A walking toy's leg lifts its drumming arm through a small lever inside the body; 100,000 of these levers are needed a year. Distances run outward from the toy's middle plane along the shoulder axis. A fixed 2 mm rod ends at 11.5 mm. The arm's hub offers a 2.7 mm square from 16.6 to 19.6 mm, and the body's side begins at 19.75 mm.

The leg is a 0.5 mm plate from 6.5 to 7.0 mm. A level ledge in it, behind the axis, works from 0.65 mm above its mid height to 1.5 mm below, and this must turn the arm by about 40 degrees. At mid height the ledge lies 0.9 mm above the axis, and the lever then points straight back with the square's flats level and upright. The arm resists with about 0.9 N·mm. The lever must also keep the rod from sliding out. The motor's plate, from 5.1 to 5.6 mm, may be slotted.

The swing sets the lever's length. With the finger 3.2 mm from the axis, asin(0.65/3.2) + asin(1.5/3.2) gives 40 degrees. The finger is 1.8 mm thick, so its top just meets the ledge at mid height. It runs from 5.3 to 7.5 mm, so it crosses the whole leg plate and its tip moves in a slot of the motor's plate. The force on it is only 0.9/3.2 = 0.3 N.

Finger, web, bearing and square socket have to keep their places to each other, so they are one zinc die casting.

The web, 2.5 mm thick, starts 0.5 mm outside the leg. A 5.2 mm sleeve carries on to 19.6 mm, with 1 degree of draft. Its inner end has a 2.15 mm bore for the rod. A 1 mm floor closes that bore 0.3 mm beyond the rod's end, so a pair of levers shuts the rod in and it needs no heads.

The outer end has a square socket, 3 mm deep and 0.03 mm under the hub, for a press fit. Behind it a round core hole saves metal. The two holes come from core pins that end on either side of the floor.

The part in build123d (millimetres):

```python
"""Arm lever. A sleeve that turns on the shoulder rod, with a finger on +x that lies under a ledge of the leg."""

from build123d import *

TIN = 0.25                  # tinplate
FIT = 0.03                  # interference on knurls, flats and squares
END_PLAY = 0.15             # at each end
LEAD_IN = 0.3               # chamfer of shaft ends and bores
TORSO_W = 40
ROD_D, ROD_HALF = 2, 11.5
HUB_SEAT = 3
LEVER_R, FINGER_D, FINGER_Y, LEVER_Y, LEVER_WEB = 3.2, 1.8, 5.3, 7.5, (2.8, 2.5)
SLEEVE_D, SLEEVE_CORE_D, SLEEVE_FLOOR, DRAFT = 5.2, 2.6, 1, 1
SQUARE = 2.7
SQUARE_R = 0.45
SIDE_IN = TORSO_W / 2 - TIN
SLEEVE_END = SIDE_IN - END_PLAY
LEVER_SEAT, LEVER_BORE_END = SLEEVE_END - HUB_SEAT, ROD_HALF + LEAD_IN

web_top = LEVER_Y + LEVER_WEB[1]
with BuildPart() as lever:
    with BuildSketch(Plane.XY.offset(LEVER_Y)):
        Circle(SLEEVE_D / 2)
        SlotCenterPoint((LEVER_R / 2, 0), (LEVER_R, 0), LEVER_WEB[0])
    extrude(amount=LEVER_WEB[1])
    with BuildSketch(Plane.XY.offset(web_top)):
        Circle(SLEEVE_D / 2)
    extrude(amount=SLEEVE_END - web_top, taper=DRAFT)
    with BuildSketch(Plane.XY.offset(FINGER_Y)):
        with Locations((LEVER_R, 0)):
            Circle(FINGER_D / 2)
    extrude(amount=LEVER_Y - FINGER_Y)
    chamfer(lever.faces().sort_by(Axis.Z)[0].edges(), LEAD_IN)
    with BuildSketch(Plane.XY.offset(LEVER_Y)):
        Circle((ROD_D + END_PLAY) / 2)
    extrude(amount=LEVER_BORE_END - LEVER_Y, mode=Mode.SUBTRACT)
    chamfer(lever.faces().filter_by(Plane.XY).sort_by(Axis.Z)[1].inner_wires().sort_by(Axis.X)[0].edges(), LEAD_IN)
    with BuildSketch(Plane.XY.offset(LEVER_SEAT)):
        RectangleRounded(SQUARE - FIT, SQUARE - FIT, SQUARE_R - FIT / 2)
    extrude(amount=HUB_SEAT, mode=Mode.SUBTRACT)
    with BuildSketch(Plane.XY.offset(LEVER_SEAT)):
        Circle(SLEEVE_CORE_D / 2)
    extrude(amount=LEVER_BORE_END + SLEEVE_FLOOR - LEVER_SEAT, taper=DRAFT, mode=Mode.SUBTRACT)

result = lever.part
```
